Cover the pivot of a tilting welding table, where a cam and two limit switches work on the outside of a side plate. This part is the wall round them; a flat front plate and a small floor piece complete it.

From the tilt axis, z up: the mechanism needs y -66 to 66, z -42 to 42 and 55 of depth, with its corners rounded by 5; the round pivot housing in its middle is 100 across. The side plate closes the back. Its edge runs up at y 100 to z 15, slants to (63, 52), goes level to (-100, 52), then falls at 47 degrees. M6 threads: (-132, -86), (-132, -7), (84, -125), (84, -55).

A control box lies below, its top at z -144, from y -231 to 49. A cable gland stands up from it at y -31, 50 from the plate. The table's underside passes 130 from the axis and leans 47 degrees toward -y. 200 a year.

One strip of 1.5 mm DC01 is folded into an arch 196 wide and 194 high. It reaches down to 2 mm above the box, which closes most of the bottom, and the gland comes up inside.

The upper corners are cut at 45 degrees, each for its own reason. At -y a square corner would come within about 5 mm of the leaning table; a cut of 29 leaves some 25. At +y a square corner would stand past the plate's slanting edge and open the back, so 16 comes off there.

With the front plate the guard stands 82 deep, well clear of the 55 the mechanism needs. The top passes only 0.5 mm over the pivot housing, because the plate ends there.

Flanges 26 wide turn outward on both sides and take four M6 screws, which a driver reaches from the front. They stop below the arch's corners, with a 1.5 mm relief so that the bend doesn't tear.

The part in OpenSCAD (millimetres):

```openscad
/* Guard hood, seen from outside the plate: x is the brief's y and y its z, with the tilt axis at (20, 485); z runs outward from the plate's face. */

$fn = 96;
eps = 0.01;

CLEARANCE_M6 = 6.6;  // ISO 273, medium
SHEET = 1.5;         // covers: thickness and inner radius
SHEET_BEND = 1.5;
RELIEF = 1.5;
PLATE_TOP = 537;
GUARD_DEPTH = 82;
GUARD_BOTTOM = 343;
GUARD_FRONT = -102;
GUARD_REAR = 94;
GUARD_FRONT_CUT = 29;
GUARD_REAR_CUT = 16;
GUARD_PATH = [
    [GUARD_REAR, GUARD_BOTTOM],
    [GUARD_REAR, PLATE_TOP - GUARD_REAR_CUT],
    [GUARD_REAR - GUARD_REAR_CUT, PLATE_TOP],
    [GUARD_FRONT + GUARD_FRONT_CUT, PLATE_TOP],
    [GUARD_FRONT, PLATE_TOP - GUARD_FRONT_CUT],
    [GUARD_FRONT, GUARD_BOTTOM]
];
GUARD_FLANGE = 26;
GUARD_FLANGE_TOP = 500;
GUARD_FLANGE_CUT = 16;
GUARD_SCREW_OUT = 10;
GUARD_FRONT_ZS = [399, 478];
GUARD_REAR_ZS = [360, 430];  // above the rear screws the plate is thinned from behind
GUARD_SCREWS = [
    for (z = GUARD_FRONT_ZS) [GUARD_FRONT - GUARD_SCREW_OUT, z],
    for (z = GUARD_REAR_ZS) [GUARD_REAR + GUARD_SCREW_OUT, z]
];
BOX_L = 280;

zone = SHEET + SHEET_BEND;
length = GUARD_FLANGE_TOP - GUARD_BOTTOM;

// The area inside the path, carried on below its open end.
module path_area() {
    below = GUARD_BOTTOM - 10;
    polygon(concat([[GUARD_FRONT, below], [GUARD_REAR, below]], GUARD_PATH));
}

// A folded strip whose outer face runs along the path, open at the bottom.
module folded() {
    intersection() {
        difference() {
            offset(r = zone) offset(delta = -zone) path_area();
            offset(r = SHEET_BEND) offset(delta = -zone) path_area();
        }
        translate([-BOX_L, GUARD_BOTTOM]) square([2 * BOX_L, PLATE_TOP]);
    }
}

// A square bend, from the flange round to the wall whose outer face is at x = 0.
module bend_section() {
    translate([SHEET_BEND, zone])
        difference() {
            intersection() {
                circle(zone);
                translate([-zone, -zone]) square(zone);
            }
            circle(SHEET_BEND);
        }
    // short legs into the wall and the flange
    translate([-SHEET, zone - eps]) square([SHEET, 2 * eps]);
    translate([SHEET_BEND - eps, 0]) square([2 * eps, SHEET]);
}

// The flange and its bend, pointing toward +x from a wall at x = 0.
module guard_flange() {
    translate([0, length, 0])
        rotate([90, 0, 0])
            linear_extrude(length) bend_section();
    linear_extrude(SHEET)
        polygon([
            [SHEET_BEND, 0],
            [GUARD_FLANGE, 0],
            [GUARD_FLANGE, length - GUARD_FLANGE_CUT],
            [GUARD_FLANGE - GUARD_FLANGE_CUT, length],
            [SHEET_BEND, length]
        ]);
}

module hood() {
    difference() {
        union() {
            difference() {
                linear_extrude(GUARD_DEPTH - SHEET) folded();
                translate([-BOX_L, GUARD_BOTTOM - eps, -eps])
                    cube([2 * BOX_L, length + 2 * eps, zone + eps]);
                translate([-BOX_L, GUARD_FLANGE_TOP, -eps])
                    cube([2 * BOX_L, RELIEF, zone + RELIEF + eps]);
            }
            translate([GUARD_FRONT, GUARD_BOTTOM, 0]) mirror([1, 0, 0]) guard_flange();
            translate([GUARD_REAR, GUARD_BOTTOM, 0]) guard_flange();
        }
        for (p = GUARD_SCREWS)
            translate([p[0], p[1], -eps])
                cylinder(h = SHEET + 2 * eps, d = CLEARANCE_M6);
    }
}

hood();
```
